The outboard half of a rover's wheel drive: it holds the reducer and the wheel's bearings.

Datum: joint face to the motor housing, outboard positive, in mm.

- Motor housing: 105 across. A rim 69.98 across stands 6 proud of it, with an O-ring 70 x 1.5 round its root. Screws on 90: six M5 at 30°, 90° and so on, three M4 at 60°, 180° and 300°.
- Reducer's fixed ring: 60 across, 6.5 thick, outboard face at 18, twelve M3 on 54. Its cup, 43 across, reaches 39.4.
- Two bearings, 30 x 47 x 9: at 50 to 59 and 81 to 90.
- Shaft seal: 35 x 45 x 7, with a dust lip. The wheel hub's flange, 100 across, begins at 102.
- Wheel rim: 136 across inside, from 71 outward.
- Load: 510 N upward at 114; torque 54 N·m.
- Runs warm, in dust. Eight a year.

The reducer's cup must stay centred in its ring, so the ring's seat and the bearings' bore are cut in one chucking from the flange side. Only the seal's seat is cut from the other end.

The material is 6061-T6, which grows more than bearing steel when warm. The bearings' bore is therefore 46.97 mm, 0.03 mm under their size, and the housing is heated to fit them. A shoulder stops the outer bearing, and a circlip groove holds the inner one.

Outside, the 105 mm flange is 12 mm thick, tapped for the M5 and M4 screws. The body then steps to 76 mm round the reducer and 64 mm round the bearings, which fits well inside the rim and leaves 8.5 mm of wall at the bearings.

The fixed ring's twelve M3 screws share 54 / 0.027 = 2,000 N, or 167 N each. The nose ends 1 mm from the hub. This gap keeps only coarse grit off the seal: dust and most sand pass through it, and the seal's dust lip must hold them back.

CAD program (CadQuery, mm):

```python
"""Gear housing. z runs outboard along the axle from the steering axis; the brief's joint face lies on z = 58."""

import cadquery as cq

PITCH = {3: 0.5}

WHEEL_OUT = 172  # steering axis to the tyre's middle
B6906_OD, B6906_W = 47, 9
HUB_SEAL_OD, HUB_SEAL_W = 45, 7
CLIP_47_GROOVE, CLIP_47_SLOT = 49.5, 1.85  # DIN 472
O_DEPTH = 1.2
O_ROOM = 4.1
WHEEL_SET_D, WHEEL_SET_PCD, WHEEL_SET_ROOM = 60, 54, 48  # size 17
SPLINE_N = 12
SPLINE_PLAY = 0.02
DRIVE_D = 105
DRIVE_PCD = 90
JOINT_Z, GEAR_FLANGE_T = 58, 12  # where the motor housing meets the gear housing
SHIELD_Z = 52
SHIELD_T = 12
SHIELD_D = 70
SPLINE_Z = 76
WHEEL_SEAT = 148
WHEEL_SPAN = 22
WHEEL_BORE = B6906_OD - 0.03  # P7, so that the bearings keep the reducer's cup centred when warm; they go into the housing at 100 C
WHEEL_INNER = WHEEL_SEAT - 2 * B6906_W - WHEEL_SPAN
RIM_DISC = 4
HUB_T = 8
HUB_Z = WHEEL_OUT - RIM_DISC
NOSE_Z = HUB_Z - HUB_T - 1
EDGE = 0.4

flange_z = JOINT_Z + GEAR_FLANGE_T
o_ring_z = JOINT_Z + O_DEPTH
shield_end = SHIELD_Z + SHIELD_T + 0.5
room_end = WHEEL_INNER - 6
seal_z = NOSE_Z - HUB_SEAL_W

drive_r = DRIVE_D / 2
o_ring_r = (SHIELD_D + O_ROOM) / 2
shield_r = SHIELD_D / 2
spline_r = (WHEEL_SET_D + SPLINE_PLAY) / 2
room_r = WHEEL_SET_ROOM / 2
bore_r = WHEEL_BORE / 2
groove_r = CLIP_47_GROOVE / 2
seal_r = HUB_SEAL_OD / 2

# The (radius, z) corners of the outside. Corners that stand out are chamfered.
outside = [
    (drive_r - EDGE, JOINT_Z), (drive_r, JOINT_Z + EDGE),
    (drive_r, flange_z - EDGE), (drive_r - EDGE, flange_z),
    (38, flange_z), (38, 104 - EDGE), (38 - EDGE, 104),
    (32, 104), (32, NOSE_Z - EDGE), (32 - EDGE, NOSE_Z),
]

# The inside, from the joint to the nose, with the clip's groove. The slight step into the bearing bore is ramped.
inside = [
    (o_ring_r + EDGE, JOINT_Z), (o_ring_r, JOINT_Z + EDGE), (o_ring_r, o_ring_z),
    (shield_r + EDGE, o_ring_z), (shield_r, o_ring_z + EDGE), (shield_r, shield_end),
    (spline_r + EDGE, shield_end), (spline_r, shield_end + EDGE), (spline_r, SPLINE_Z),
    (room_r + EDGE, SPLINE_Z), (room_r, SPLINE_Z + EDGE), (room_r, room_end),
    (bore_r, room_end + room_r - bore_r),
    (bore_r, WHEEL_INNER - CLIP_47_SLOT), (groove_r, WHEEL_INNER - CLIP_47_SLOT),
    (groove_r, WHEEL_INNER), (bore_r, WHEEL_INNER), (bore_r, WHEEL_SEAT),
    (21 + EDGE, WHEEL_SEAT), (21, WHEEL_SEAT + EDGE), (21, seal_z - EDGE), (21 + EDGE, seal_z),
    (seal_r, seal_z), (seal_r, NOSE_Z - EDGE), (seal_r + EDGE, NOSE_Z),
]


def drills(d, pcd, count, z, depth, first=0):
    """The holes of a bolt circle, drilled outboard from z."""
    return (
        cq.Workplane("XY", origin=(0, 0, z))
        .polarArray(pcd / 2, first, 360, count)
        .circle(d / 2)
        .extrude(depth)
    )


core_depth = 7 + 2.5 * PITCH[3]  # how deep a blind tapped hole is drilled

result = (
    cq.Workplane("XZ")
    .polyline(outside + inside[::-1])
    .close()
    .revolve(360, (0, 0, 0), (0, 1, 0))
    .cut(drills(5, DRIVE_PCD, 6, JOINT_Z, GEAR_FLANGE_T, 30))
    .cut(drills(4, DRIVE_PCD, 3, JOINT_Z, GEAR_FLANGE_T, 60))
    .cut(drills(3, WHEEL_SET_PCD, SPLINE_N, SPLINE_Z, 7))
    .cut(drills(3 - PITCH[3], WHEEL_SET_PCD, SPLINE_N, SPLINE_Z, core_depth))
)
```
